Torque leaves a worm reducer through this short vertical shaft and enters a jaw coupling above it. The reducer has a hollow output, 25 mm bore with an 8 mm keyway, reaching 46 mm above and below its middle. The coupling hub, also 25 mm bore with an 8 mm keyway, is 20 mm long and starts 48 mm above that middle; its jaws need the space beyond. A loose washer 3 mm thick lies against the reducer's lower end. The shaft must stay put endways yet come out for service. It turns at up to 70 rpm with 57 N m, and 85 N m at peaks, in a dry cabinet. One goes into each of 120 machines a year.

Both bores are 25 mm, so I turn the shaft from C45 bar and grind two seats to 24.98 mm. A collar 32 mm across and 2 mm thick fills the gap between reducer and coupling. It rests on the reducer's upper end, and a circlip groove under the washer holds the lower end. One circlip then frees the shaft.

Both seats are undercut 0.3 mm at the collar, so the grinding wheel can run out and the hubs sit square.

The coupling end decides the keys. An 18 mm key with one round end bears on 14 × 3 mm; 85 N m at 12.5 mm radius is 6,800 N, or 162 MPa. In the reducer there is room for a 40 mm key, at 71 MPa. The coupling's keyseat runs out at the shaft's end, which lies flush with the hub.

Both keyseats have 0.2 mm radii along the floor, and 0.25 mm is the limit. A standard 8 × 7 key has its edges broken by only 0.25 to 0.4 mm, so on 0.5 mm radii it could ride up to 0.25 mm off the floor.

Torsion is mild: counting only the 21 mm core left beside a keyseat, 47 MPa.

CAD program (build123d, mm):

```python
"""Stub shaft."""

from math import radians, tan
from build123d import *

SLIP = 0.02  # off the shaft, for a keyed or located seat
# Circlips, DIN 471: groove, its width, thickness and back by the shaft
CIRCLIPS = {17: (16.2, 1.1, 1, 21), 18: (17, 1.3, 1.2, 21.5), 20: (19, 1.3, 1.2, 23.5), 22: (21, 1.3, 1.2, 26.5),
            25: (23.9, 1.3, 1.2, 30), 32: (30.3, 1.6, 1.5, 38), 50: (47, 2.15, 2, 57)}
CIRCLIP_END = 4
UNDERCUT_W, UNDERCUT_DEPTH = 2.5, 0.3
UNDERCUT_R, UNDERCUT_ANGLE = 0.6, 15
UNDERCUT_RAMP = UNDERCUT_DEPTH / tan(radians(UNDERCUT_ANGLE))
LOW_SHOULDER = 0.8  # a lower shoulder has none
KEYS = {17: (5, 5, 3), **dict.fromkeys((18, 19, 20, 22), (6, 6, 3.5)), 25: (8, 7, 4), 32: (6, 4, 2.5), 50: (6, 4, 2.5)}
KEYWAY_R = 0.2  # 0.25 at most, or the key's broken edges ride on it
MOTOR_Z = 109
REDUCER_HUB = 46
STUB_D, STUB_WASHER_T = 25, 3
STUB_COLLAR_D, STUB_COLLAR_T = 32, 2
STUB_KEY_L, STUB_KEY_Z = 40, 15
COUPLING_BORE = 25
COUPLING_KEY_L = 18
COUPLING_HUB = 20
COUPLING_Z = MOTOR_Z + REDUCER_HUB + STUB_COLLAR_T
STUB_SEATS = (STUB_D - SLIP, COUPLING_BORE - SLIP)
CUT = Mode.SUBTRACT


def stepped(start, *steps, edge=0.5, zero=0, ground=()):
    """Half section of a turned body: each step is a diameter, the height at which it ends and, on a thread or seat, its lead-in.
    Outside corners are chamfered, and the ground diameters are undercut at their shoulders."""
    points, roots, radii = [(0, start)], [], [0, *(step[0] / 2 for step in steps), 0]
    for k, (d, end, *lead) in enumerate(steps):
        r = d / 2
        for z, inward, beside in ((start, 1, radii[k]), (end, -1, radii[k + 2])):
            if d in ground and beside - r > LOW_SHOULDER:
                corner = [(r - UNDERCUT_DEPTH, z), (r - UNDERCUT_DEPTH, z + inward * (UNDERCUT_W - UNDERCUT_RAMP)), (r, z + inward * UNDERCUT_W)]
                roots.append((r - UNDERCUT_DEPTH, z - zero, 0))
            else:
                size = max(min(*lead, r - beside), 0) if lead else edge * (r - beside > 4 * edge)
                corner = [(r - size, z), (r, z + inward * size)]
            points += corner[::inward]
        start = end
    with BuildSketch(Plane.XZ) as section:
        Polygon(*dict.fromkeys((round(r, 4), z - zero) for r, z in points + [(0, start)]), align=None)
        for root in roots:
            fillet(section.vertices().sort_by_distance(root)[0], UNDERCUT_R)
    return section.sketch


def groove_below(shaft, z, play=SLIP):
    """The steps of a shaft's end and the groove of a circlip that bears at z."""
    groove, width, *_ = CIRCLIPS[shaft]
    return (shaft - play, z - width), (groove, z)


def key_body(shaft, length, plane):
    width, height, _ = KEYS[shaft]
    with BuildPart() as body:
        with BuildSketch(plane):
            SlotOverall(length, width, rotation=90)
        extrude(amount=height)
    return body.part


def keyseat(shaft, length, z, count=1):
    with BuildPart(mode=Mode.PRIVATE) as seat:
        add(key_body(shaft, length, Plane((shaft / 2 - KEYS[shaft][2], 0, z), (0, 1, 0), (1, 0, 0))))
        fillet(seat.edges().group_by(Axis.X)[0], KEYWAY_R)
    with PolarLocations(0, count):
        add(seat.part, mode=CUT)


clip, collar = -REDUCER_HUB - STUB_WASHER_T, COUPLING_Z - MOTOR_Z
with BuildPart() as shaft:
    revolve(stepped(clip - CIRCLIP_END, *groove_below(STUB_D, clip), (STUB_D - SLIP, REDUCER_HUB), (STUB_COLLAR_D, collar),
                    (COUPLING_BORE - SLIP, collar + COUPLING_HUB), ground=STUB_SEATS))
    keyseat(STUB_D, STUB_KEY_L, STUB_KEY_Z)
    keyseat(COUPLING_BORE, 2 * COUPLING_KEY_L, collar + COUPLING_HUB)  # runs out at the end

result = shaft.part
```
